For a grapple's double-acting cylinder with a honed 100 mm bore and 200 bar on either side, a piston is needed that can be replaced on the rod. Measured back from the rod's shoulder, which is 60 mm across, the rod has a 49.94 mm seat with an O-ring for the first 13 mm and an M48 × 2 thread from 17 to 43 mm. The piston pushes with 157 kN, pulls with 95 kN and strikes a 70 mm wide stop at the base. It may be up to 50 mm long. Production is 200 a year.

Pushing loads go straight into the rod's shoulder: 157 kN on a ring from 52 to 60 mm gives 223 MPa, which C45 bears. The 95 kN pull hangs on the thread, with about 23 mm fully engaged. Ahead of the thread, a 50 mm bore takes the rod's seat and O-ring; its mouth is chamfered so the O-ring isn't cut.

The piston is 44 mm long and 99.4 mm in diameter, 0.3 mm clear of the bore all round. Two 10 mm wide grooves near the ends hold guide rings, which keep steel off the honed surface. Between them, a groove 7 mm wide and 86 mm in diameter holds one seal that works both ways.

It is turned from hollow bar, with grooves, seat and thread cut in one chucking so that they run true to each other. Two 8 mm holes in the base-side face take a pin spanner for tightening and removal.

The part in build123d (millimetres):

```python
"""Piston. Z runs from its base-side face toward the rod, whose shoulder bears on the other face, at Z = 44."""

import math
from build123d import *

COARSE = {8: 1.25, 10: 1.5, 12: 1.75, 16: 2, 24: 3}


def polar(radius, angle):
    return radius * math.cos(math.radians(angle)), radius * math.sin(math.radians(angle))


BORE = 100
PISTON_LENGTH = 44
PISTON_THREAD = 48
PISTON_SEAT = 50
PISTON_GROOVES = [(3, 13, 97), (18.5, 25.5, 86), (31, 41, 97)]                  # from, to, diameter: guide, seal, guide


def joined(spans):
    """A face from arcs (start, middle, end) and corners, with straight lines between them."""
    edges = []
    for this, following in zip(spans, spans[1:] + spans[:1]):
        if len(this) == 3:
            edges.append(Edge.make_three_point_arc(*this))
        if (following[0] - this[-1]).length > 1e-6:
            edges.append(Edge.make_line(this[-1], following[0]))
    face = Face(Wire(edges))
    return face if face.normal_at().Z > 0 else -face


def outline(corners):
    """A face from corners (x, y) or (x, y, fillet radius)."""
    points, spans = [Vector(*c[:2]) for c in corners], []
    for k, (point, corner) in enumerate(zip(points, corners)):
        radius = corner[2] if len(corner) > 2 else 0
        back, ahead = (points[k - 1] - point).normalized(), (points[(k + 1) % len(points)] - point).normalized()
        half = math.radians(back.get_angle(ahead)) / 2
        reach, crown = radius / math.tan(half), radius / math.sin(half) - radius
        spans.append((point + back * reach, point + (back + ahead).normalized() * crown, point + ahead * reach) if radius else (point,))
    return joined(spans)


def section(profile):
    """A profile (radius, height) stood up for a revolve about Z."""
    return Plane.XZ * outline(profile)


def band(start, end, d0, d1):
    """The section of a plain ring or groove."""
    return section([(d0 / 2, start), (d1 / 2, start), (d1 / 2, end), (d0 / 2, end)])


def hole(at, along, d, depth, tap=None, tap_depth=0, pitch=None):
    return {"at": tuple(Vector(at)), "along": tuple(Vector(along).normalized()), "d": d, "depth": depth, **({"tap": tap, "tap_depth": tap_depth, "pitch": pitch or COARSE[tap]} if tap else {})}


def drilled(holes):
    """What the drills and taps of a hole table take away."""
    tools = []
    for h in holes:
        r, thread, length = h["d"] / 2, h.get("tap", 0) / 2, h.get("tap_depth", 0)
        mouth = [(0, 0), (thread, 0), (thread, length), (r, length)] if thread else [(0, 0), (r, 0)]
        profile = [*mouth, (r, h["depth"]), (0, h["depth"] + 0.6 * r)]
        tools.append(Plane(h["at"], z_dir=h["along"]) * Solid.revolve(section(profile), 360, Axis.Z))
    return tools


PISTON_D, PISTON_THREAD_LENGTH = BORE - 0.6, 26
PISTON_OUTSIDE = [(PISTON_D / 2 - 1, 0), (PISTON_D / 2, 1), (PISTON_D / 2, PISTON_LENGTH - 1), (PISTON_D / 2 - 1, PISTON_LENGTH)]
PISTON_SPANNER = [hole((*polar(36, a), 0), (0, 0, 1), 8, 8) for a in (0, 180)]

with BuildPart() as piston:
    inside = [(PISTON_SEAT / 2 + 1, PISTON_LENGTH), (PISTON_SEAT / 2, PISTON_LENGTH - 2), (PISTON_SEAT / 2, PISTON_THREAD_LENGTH), (PISTON_THREAD / 2, PISTON_THREAD_LENGTH), (PISTON_THREAD / 2, 0)]
    revolve(section([*PISTON_OUTSIDE, *inside]), Axis.Z)
    for groove in PISTON_GROOVES:
        revolve(band(*groove, BORE), Axis.Z, mode=Mode.SUBTRACT)
    add(drilled(PISTON_SPANNER), mode=Mode.SUBTRACT)

result = piston.part
```
